- Passes the thrust of a patient table's lifting screw to the two plates that carry the tabletop.
- Datum: the screw's axis.
- Lifting nut: spigot 46 in diameter and 40 high, on a flange of 76 that pushes from below. The flange has four M6 threads on a 62 circle, at 45° to the plates.
- Side plates: 15 thick, inner faces at y = ±131. They have holes for M10 at x = ±24, level with the spigot's mid-height.
- Room: a column stands at x = −75, a sheet cover at x = +75.
- Thrust: 7,000 N rated, 14,000 N when the drive runs against its stop.
- Yearly need: 100.

It is a short beam with a hole in its middle, where the bending is greatest. Flat bar of S355, 80 × 40, needs no welding and fills the height of the nut's spigot. It is sawn 2 mm over length, and its ends are milled square to 262 mm: the side plates run on the lift's guides, which a sawn end half a millimetre out would strain.

At 14,000 N the moment is 14,000 × 262 / 4 = 917 N m. Beside the 46.2 mm hole 33.8 mm of width is left, so the stress is 917,000 / (33.8 × 40² / 6) = 102 MPa. The bar keeps 35 mm clear of column and cover.

The M6 screws come down through the bar into the nut's flange. The side plates are held by two M10 threads in each milled end, 3,500 N a screw, which friction carries. The upright holes are milled in one clamping and the end threads are made in a jig. Zinc plating is enough inside the covers.

The model, in CadQuery:

```python
"""Bridge. The screw's axis stands at x = 115, y = 0, and the bar lies from z = 380 to z = 420."""

import math
import cadquery as cq

PITCH = 1.5  # M10
CLEAR = 6.6  # ISO 273, M6
DRILL_POINT = math.tan(math.radians(20))

COLUMN_SIDE = 200
COLUMN_GUIDE_HEIGHT = 36
GROOVE = 2.5
WING_Y = COLUMN_SIDE / 2 + COLUMN_GUIDE_HEIGHT - 2 * GROOVE
WING_THICKNESS = 15
JACK_X = 115
BRIDGE_Z = (380, 420)
JACK_NUT_SEAT = 46.2
BRIDGE_SCREW_D, BRIDGE_SCREW_LENGTH = 10, 35

bridge = (
    cq.Workplane("XY", origin=(JACK_X, 0, BRIDGE_Z[0]))
    .rect(80, 2 * WING_Y)
    .extrude(BRIDGE_Z[1] - BRIDGE_Z[0])
    .faces(">Z")
    .workplane(origin=(JACK_X, 0, BRIDGE_Z[1]))
    .hole(JACK_NUT_SEAT)
    .polarArray(62 / 2, 45, 360, 4)
    .hole(CLEAR)
)

# Threaded holes: blind, with the drill's point
r, core = BRIDGE_SCREW_D / 2, (BRIDGE_SCREW_D - PITCH) / 2
thread = WING_THICKNESS - BRIDGE_SCREW_LENGTH - 2 * PITCH
drilled = WING_THICKNESS - BRIDGE_SCREW_LENGTH - 4 * PITCH
tapped = (
    cq.Workplane("XY")
    .polyline([(0, 1), (r, 1), (r, thread), (core, thread), (core, drilled), (0, drilled - core * DRILL_POINT)])
    .close()
    .revolve(360, (0, 0), (0, 1))
)
for x in (JACK_X - 24, JACK_X + 24):
    hole = tapped.translate((x, WING_Y, sum(BRIDGE_Z) / 2))
    bridge = bridge.cut(hole).cut(hole.mirror("XZ"))

result = bridge
```
